- Closes the outer side of a wafer pod's door, guides its latches, and gives the port's keys a wall to pull on.
- Datum: centre of the outer face, seen from outside; depths go inward.
- Housing: recess 361 x 303 mm. Snap windows, 14 mm wide, upper edges 12.9 mm deep: sides at y 0, ±100; top and bottom at x 0, ±85. Rim notches for the latch tips, 28.4 mm wide and 13.4 mm deep: top and bottom at x ±129.
- Screw bosses: 4.3 mm deep, at ±(167, 22), ±(91, −22); No. 8-32, 14 mm heads.
- Keys: at (±129, 0), through upright slots 5.3 x 14 mm, then turn behind the cover.
- Port pins: 9 mm, under 12 mm long, at (−70, 105) and (70, −105). Suction cups surround them, so no air may pass.
- Latch arms: tops 10.3 mm deep, on 4 mm posts 66 and 128 mm above and below each key. They must stay down.
- Washed, dried at 70 °C; 50,000 yearly.

The keys pull the whole door by this plate, so it needs firm fixing near them and light fixing elsewhere. It is conductive PC, injection moulded, 2.2 mm thick.

Twelve snap hooks hold the edge. Passing the rim bends each by about 0.8 mm over 11 mm, a strain near 1.9 %. That is high for filled PC, so it must be tested and the cover seldom removed. Two screws beside each key take the pull, with their heads sunk in cups.

One pin gets a round hole that narrows to 9.3 mm and the other a slot 13 mm long, which takes up spacing errors. Both are blind, so suction holds. Pin and key mouths have lead-ins.

Collars round the arm posts and tongues over the arm tips reach to 0.2 mm above the arms and keep them down without clamping them. Eight slots, 4 mm wide, run 22 mm in from the top and bottom edges and let wash water through.

The model, in build123d:

```python
"""Door cover. Seen from outside, x points right and y up. z points outward from the housing's back face, so the outer face, the brief's datum, lies at z = 23.5."""

from math import radians, tan
from build123d import *

DRAFT, PIN_DRAFT = 0.7, 0.55
PLATE = 3  # thickness of the housing's floor, the cams and the latch arms
PLAY = 0.2
DOOR_W = 365
DOOR_H = 307
DOOR_R = 20
FACE_Y = 165.5
BACK_Y = 142
DOOR_T = FACE_Y - BACK_Y
KEY_X = 129
KEY_SLOT = (5.3, 14)
LEAD_IN = 0.8
PIN_AT, PIN_HOLE, PIN_SLOT, PIN_DEPTH = (70, 105), 9.3, 13, 12
COVER_T, RIM = 2.2, 1.9
COVER_Z = DOOR_T - COVER_T
WASH_U = 28
COVER_SCREW = (38, 22)
HOOK_W, HOOK_T, HOOK_Z, BARB = 12, 1.5, 10.5, 0.7
HOOKS = [(0, DOOR_W, (-100, 0, 100)), (90, DOOR_H, (-85, 0, 85))]  # side, size across, places
CAM_Z = 7
ARM_Z = CAM_Z + PLATE + PLAY
TIP_W = 28
ARM_TOP = ARM_Z + PLATE
POST_D = 4
POST_V = (66, 128)
SCREW, STUD = (6, 1, 15), (4.17, 0.794, 9.85)  # diameter, pitch, length: M6 and No. 8-32 UNC
HEAD_D = 14
LOCK_H = 0.2
STUD_H, STUD_SEAT = 2.5, 1.5  # a stud's low head is sunk, and leaves this wall under it
HALVES = [Rot(Z=0), Rot(Z=180)]
CUT, KEEP = Mode.SUBTRACT, Mode.INTERSECT


def peg(plane, d, length, draft=DRAFT):
    """A round boss or core, d across at the plane, thinning along its normal."""
    return Solid.make_cone(d / 2, d / 2 - length * tan(radians(draft)), length, plane) if draft else Solid.make_cylinder(d / 2, length, plane)


def pad(plane, w, h, r, length, draft=DRAFT):
    """The same, as a rectangle with round corners."""
    with BuildPart() as part:
        with BuildSketch(plane):
            RectangleRounded(w, h, r)
        extrude(amount=length, taper=draft)
    return part.part


def level(x, y, z, way=1):
    return Plane((x, y, z), x_dir=(1, 0, 0), z_dir=(0, 0, way))


def ridge(length):
    """The ridge under a screw's head that locks it."""
    with BuildPart() as part:
        with BuildSketch(Plane.YZ):
            Polygon((-0.6, 0), (0.6, 0), (0, -LOCK_H), align=None)
        extrude(amount=length / 2, both=True)
    return part.part


def screw_hole(face, screw=SCREW):
    """A clearance hole, with a star of notches that the head's ridge clicks into."""
    notches = [ridge(HEAD_D - 1).rotate(Axis.Z, angle) for angle in range(0, 180, 45)]
    return (peg(level(0, 0, 0, -1), screw[0] + 0.6, PLATE + 1, 0) + notches).moved(face.location)


def stud_hole(face):
    return screw_hole(face, STUD) + peg(face, HEAD_D + 0.6, STUD_H + 1, -DRAFT)


def edge_places(sides):
    """Places on the door's edge, x pointing outward."""
    return [half * Rot(Z=side) * Pos(size / 2, along) for half in HALVES for side, size, places in sides for along in places]


CAMS = [half * Pos(KEY_X, 0) for half in HALVES]
ARMS = [cam * half for cam in CAMS for half in HALVES]


def cover_seats():
    """The mouth of each screw boss, its normal pointing into the housing; the boss's height; its screw. Two bosses beside each cam take the pull of its key from the cover."""
    top = DOOR_T - 0.3 - STUD_H - STUD_SEAT
    return [(Plane(arm * level(*COVER_SCREW, top, -1).location), top - PLATE, STUD) for arm in ARMS]


under, edge = level(0, 0, COVER_Z, -1), -RIM - 0.3
with BuildPart() as hook:
    with BuildSketch(Plane.XZ):
        Polygon((edge, COVER_Z), (edge - HOOK_T - 0.3, COVER_Z), (edge - HOOK_T + 0.2, HOOK_Z - 3), (edge + 0.1, HOOK_Z - 3), (edge + 0.2 + BARB, HOOK_Z - 0.6), (edge + 0.2 + BARB, HOOK_Z), (edge + 0.1, HOOK_Z), align=None)
    extrude(amount=HOOK_W, both=True)
    add(pad(level(0, 0, COVER_Z, -1), 20, HOOK_W, 1, DOOR_T), mode=KEEP)
with BuildPart() as part:
    with BuildSketch(Plane.XY.offset(COVER_Z)):
        RectangleRounded(DOOR_W + 2 * edge, DOOR_H + 2 * edge, DOOR_R + edge)
    extrude(amount=COVER_T)
    add([hook.part.moved(place) for place in edge_places(HOOKS)])
    reach = COVER_Z - ARM_TOP - PLAY
    add([pad(level(0, DOOR_H / 2 - 1.8, DOOR_T, -1), TIP_W, 2.8, 0.5, reach + COVER_T).moved(arm) for arm in ARMS])  # tongues over the tips
    collar = peg(under, POST_D + 5, reach) - peg(under, POST_D + 2 * PLAY, reach, -DRAFT)
    add([collar.moved(arm * Pos(0, v)) for arm in ARMS for v in POST_V])
    for mouth, _, _ in cover_seats():
        add(peg(mouth.reverse(), HEAD_D + 4.5, COVER_Z - mouth.origin.Z, -DRAFT))
        add(stud_hole(mouth.reverse().offset(STUD_SEAT)), mode=CUT)
    hole, slot = level(-PIN_AT[0], PIN_AT[1], DOOR_T, -1), level(PIN_AT[0], -PIN_AT[1], DOOR_T, -1)
    add([peg(hole, PIN_HOLE + 3.6, PIN_DEPTH + 1.8), pad(slot, PIN_HOLE + 3.6, PIN_SLOT + 3.6, 6.4, PIN_DEPTH + 1.8)])  # blind, for the port's suction cups
    add([peg(hole, PIN_HOLE + 0.2, PIN_DEPTH, PIN_DRAFT), pad(slot, PIN_HOLE + 0.2, PIN_SLOT + 0.2, 4.7, PIN_DEPTH, PIN_DRAFT)], mode=CUT)
    with BuildSketch(Plane.XY.offset(COVER_Z)):
        with Locations(CAMS):
            Rectangle(*KEY_SLOT)
        with Locations([arm * Pos(side * WASH_U, DOOR_H / 2 + edge) for arm in ARMS for side in (1, -1)]):  # wash slots
            SlotOverall(44, 4, rotation=90)
    extrude(amount=COVER_T, mode=CUT)
    mouths = [(hole, PIN_HOLE + 0.2, PIN_HOLE + 0.2, 4.7), (slot, PIN_HOLE + 0.2, PIN_SLOT + 0.2, 4.7), *[(level(u, 0, DOOR_T, -1), *KEY_SLOT, 0.3) for u in (KEY_X, -KEY_X)]]
    add([pad(at, w + 2 * LEAD_IN, h + 2 * LEAD_IN, r + LEAD_IN, 1.5 * LEAD_IN, 36) for at, w, h, r in mouths], mode=CUT)  # lead-ins for pins and keys

result = part.part
```
